- Presses a lighter's flint forward, and is pulled back by a finger to load a new one.
- Datum: its pivot, a Ø1 pin; x forward, z up, mm.
- Flint: Ø2.4, level at z 7, rear face at x 0.2 when new; follow it for 3.7.
- Spring plunger below: axis x −2.2, flat top Ø1.6 at z −3.18 with a new flint, then a 30° cone to Ø3.1. Spring force there 12.6 N, 2.8 N/mm. The flint needs 4 to 5.5 N.
- Drawn back about 30°, it must stay there by itself.
- Works in a slit 1.15 wide, which ends at x 3.6; the flint's Ø2.5 bore runs on from there to the spark wheel.
- Lid hinge pin, Ø1.5, at (−5, 3): may serve as back stop.
- Finger grip: its foot at (−3.1, 10), leaning 6° forward, with a Ø1.1 socket 3 deep. 10 N at its middle, 2.1 up, in any direction.
- 2,000 a year, no press tools.

A bell crank turns the upright spring force level. The toe sits 2.4 behind the pivot and the nose 7.3 above it, so the flint gets 12.6 × 2.4 / 7.3 = 4.1 N. As the flint wears, the toe's arm grows while the spring relaxes.

Drawn back 22°, the toe rolls over the plunger's edge and the thrust passes the pivot, so the lever stays back. At 32° its rounded knee meets the hinge pin.

I laser cut it in one piece with its stem from hard 301 strip, 0.91 thick. The stem is 1 wide and cranked rearward to reach the grip. Its edges are ground to 0.4 radius so that it enters the round socket; the root stays square for strength. Where the rounding starts, 10 N × 4.5 gives about 470 MPa, against some 1,200 for the strip. Inside corners are rounded to about 0.45.

The part in FreeCAD (millimetres):

```python
"""Flint lever, drawn flat: y here is the brief's z, and the origin lies 3 ahead of the pivot and 3 above it."""

import FreeCAD as App
import Part
from FreeCAD import Vector
from math import acos, atan2, cos, degrees, hypot, radians, sin, tan

PIN_HOLE = 1.1
AXIS_X = 5.1  # axis of the spark wheel that the flint is pressed against
WHEEL_D = 5.8
FLINT_L = 5
FLINT_X = AXIS_X - WHEEL_D / 2 - FLINT_L
LEVER_T, PIVOT, HUB_R, KNEE, KNEE_R = 0.91, (-3, -3), 1.1, (-3.6, 1.6), 1.35
TOE_ARM, TOE_ANGLE, TOE_R, NOSE_Z, NOSE_R = 3.6, 228, 0.5, 4.3, 0.8
STEM_D, STEM_L, STEM_ANGLE, STEM_R = 1, 5.2, 120, 2  # cranked stem, in one piece with the lever
STEM_ROOT, STEM_ROUND = 3.5, 0.4  # its edges are ground round from this far beyond the knee; the root stays square
GRIP_LEAN = 6
GRIP_GAP = 0.9
STEM_TIP = 2.9


def polar(start, length, angle):
    return Vector(start[0] + length * cos(radians(angle)), start[1] + length * sin(radians(angle)), 0)


TOE = polar(PIVOT, TOE_ARM, TOE_ANGLE)
ELBOW = polar(KNEE, STEM_L, STEM_ANGLE)
GRIP_AT = polar(ELBOW, GRIP_GAP, 90 - GRIP_LEAN)


def plate(edges):
    return Part.Face(Part.Wire(edges)).extrude(Vector(0, 0, LEVER_T))


def link(a, ra, b, rb):
    """Two circles and the web between their tangents."""
    way = degrees(atan2(b[1] - a[1], b[0] - a[0]))
    side = degrees(acos((ra - rb) / hypot(b[0] - a[0], b[1] - a[1])))
    a_right, a_left = polar(a, ra, way - side), polar(a, ra, way + side)
    b_right, b_left = polar(b, rb, way - side), polar(b, rb, way + side)
    return plate([
        Part.makeLine(a_right, b_right),
        Part.Arc(b_right, polar(b, rb, way), b_left).toShape(),
        Part.makeLine(b_left, a_left),
        Part.Arc(a_left, polar(a, ra, way + 180), a_right).toShape(),
    ])


def stem_line(start, side=0):
    """Root, start, middle and end of the bend, and tip of a line along the stem, so far to the left of its middle."""
    grip_angle = 90 - GRIP_LEAN
    bend = STEM_R * tan(radians(STEM_ANGLE - grip_angle) / 2)
    centre = polar(polar(ELBOW, -bend, STEM_ANGLE), STEM_R, STEM_ANGLE - 90)
    return (
        polar(polar(KNEE, start, STEM_ANGLE), side, STEM_ANGLE + 90),
        polar(polar(ELBOW, -bend, STEM_ANGLE), side, STEM_ANGLE + 90),
        polar(centre, STEM_R + side, (STEM_ANGLE + grip_angle) / 2 + 90),
        polar(polar(ELBOW, bend, grip_angle), side, grip_angle + 90),
        polar(polar(GRIP_AT, STEM_TIP, grip_angle), side, grip_angle + 90),
    )


right = stem_line(0, -STEM_D / 2)
left = stem_line(0, STEM_D / 2)
stem = plate([
    Part.makeLine(right[0], right[1]),
    Part.Arc(right[1], right[2], right[3]).toShape(),
    Part.makeLine(right[3], right[4]),
    Part.makeLine(right[4], left[4]),
    Part.makeLine(left[4], left[3]),
    Part.Arc(left[3], left[2], left[1]).toShape(),
    Part.makeLine(left[1], left[0]),
    Part.makeLine(left[0], right[0]),
])

blank = link(PIVOT, HUB_R, TOE, TOE_R).multiFuse([
    link(PIVOT, HUB_R, KNEE, KNEE_R),
    link(KNEE, NOSE_R, (FLINT_X - NOSE_R, NOSE_Z), NOSE_R),  # the slit's end stops the nose short of the wheel
    stem,
]).removeSplitter()
top = max(blank.Faces, key=lambda face: face.CenterOfMass.z)
outline = Part.Face(top.OuterWire)
outline = outline.makeOffset2D(LEVER_T / 2)  # rounds the inside corners
outline = outline.makeOffset2D(-LEVER_T / 2)
lever = outline.extrude(Vector(0, 0, -LEVER_T))

# the stem's four edges
root, bend_start, bend_middle, bend_end, tip = stem_line(STEM_ROOT)
path = Part.Wire([
    Part.makeLine(root, bend_start),
    Part.Arc(bend_start, bend_middle, bend_end).toShape(),
    Part.makeLine(bend_end, tip),
])


def section(height, width):
    """Rectangle across the stem, centred on the start of the path."""
    a = polar(root, width / 2, STEM_ANGLE + 90)
    b = polar(root, -width / 2, STEM_ANGLE + 90)
    up = Vector(0, 0, height / 2)
    return Part.makePolygon([a - up, b - up, b + up, a + up, a - up])


rounded = section(LEVER_T - 2 * STEM_ROUND, STEM_D - 2 * STEM_ROUND).makeOffset2D(STEM_ROUND)
ground_stem = path.makePipeShell([rounded], True, False, 1)
waste = path.makePipeShell([section(2 * LEVER_T, 2 * STEM_D)], True, False, 1).cut(ground_stem)
waste = waste.translated(Vector(0, 0, LEVER_T / 2))

pin_hole = Part.makeCylinder(PIN_HOLE / 2, LEVER_T, Vector(*PIVOT, 0))

result = lever.cut(waste).cut(pin_hole).removeSplitter()
Part.show(result)
```
